Under a quadcopter's stack of controller boards we need a last level that closes the stack and carries both radios.

Measure from the centre of the stack. Its four M3 screws stand on a 30.5 mm square. Their heads, 5.5 mm wide and 3 mm high, bear on this part from below, and rubber dampers press on it from above. The video transmitter hangs underneath: a board 29 mm square with M2 holes on a 20 mm square, which gives off up to 5 W. The receiver, 22 x 13 x 4 mm, lies flat underneath, centred at y 26 mm.

The housing is round, with 73 mm clear inside, and cooling air flows through it lengthwise. 300 sets a year.

The transmitter's corners lie under the stack's screw heads, so it cannot sit close. Four posts, 5 mm high, hold it 2 mm clear of the 3 mm heads and let air pass over its back.

The deck is a 2 mm plate, 38.5 mm square, printed in ASA with its posts up. Each post is 6.4 mm across, with a 3 mm hole for a heat-set M2 insert. The hole runs through post and plate, so the screw has room beyond the insert.

Two crossing slots, 28.5 x 11 mm, open the middle for air and leave solid corners for the M3 screws. On the +y side a shelf, 22 mm wide, reaches out to y 32.5 mm and backs the whole receiver, which is held by foam tape. Its corners stay within about 34 mm of the axis, some 2 mm clear of the housing.

CAD program (CadQuery, mm):

```python
"""Radio deck. Closes the stack, and carries the video transmitter on four posts and the receiver on a shelf."""

import cadquery as cq

M3_CLEAR = 3.4
M2_INSERT = 3
M2_BOSS = 6.4
STACK, VIDEO_HOLES = 30.5, 20
DECK_T = 2
DECK_POST = 5
RECEIVER_Y = 26
RECEIVER_L = 22
RECEIVER_W = 13


def square(pitch):
    return [(x * pitch / 2, y * pitch / 2) for x, y in ((1, 1), (-1, 1), (-1, -1), (1, -1))]


def rounded_plate(length, width, radius):
    return cq.Workplane("XY").rect(length, width).extrude(-DECK_T).edges("|Z").fillet(radius)


posts = (
    cq.Workplane("XY")
    .pushPoints(square(VIDEO_HOLES))
    .circle(M2_BOSS / 2)
    .extrude(-(DECK_T + DECK_POST))
)

deck = (
    rounded_plate(STACK + 8, STACK + 8, 4)
    .union(rounded_plate(RECEIVER_L, RECEIVER_W + 4, 2).translate((0, RECEIVER_Y - 2, 0)))
    .cut(rounded_plate(STACK - 2, 11, 4))
    .cut(rounded_plate(11, STACK - 2, 4))
    .pushPoints(square(STACK))
    .circle(M3_CLEAR / 2)
    .cutBlind(-DECK_T)
    .union(posts)
    .pushPoints(square(VIDEO_HOLES))
    .circle(M2_INSERT / 2)
    .cutBlind(-(DECK_T + DECK_POST))
)

result = deck
```
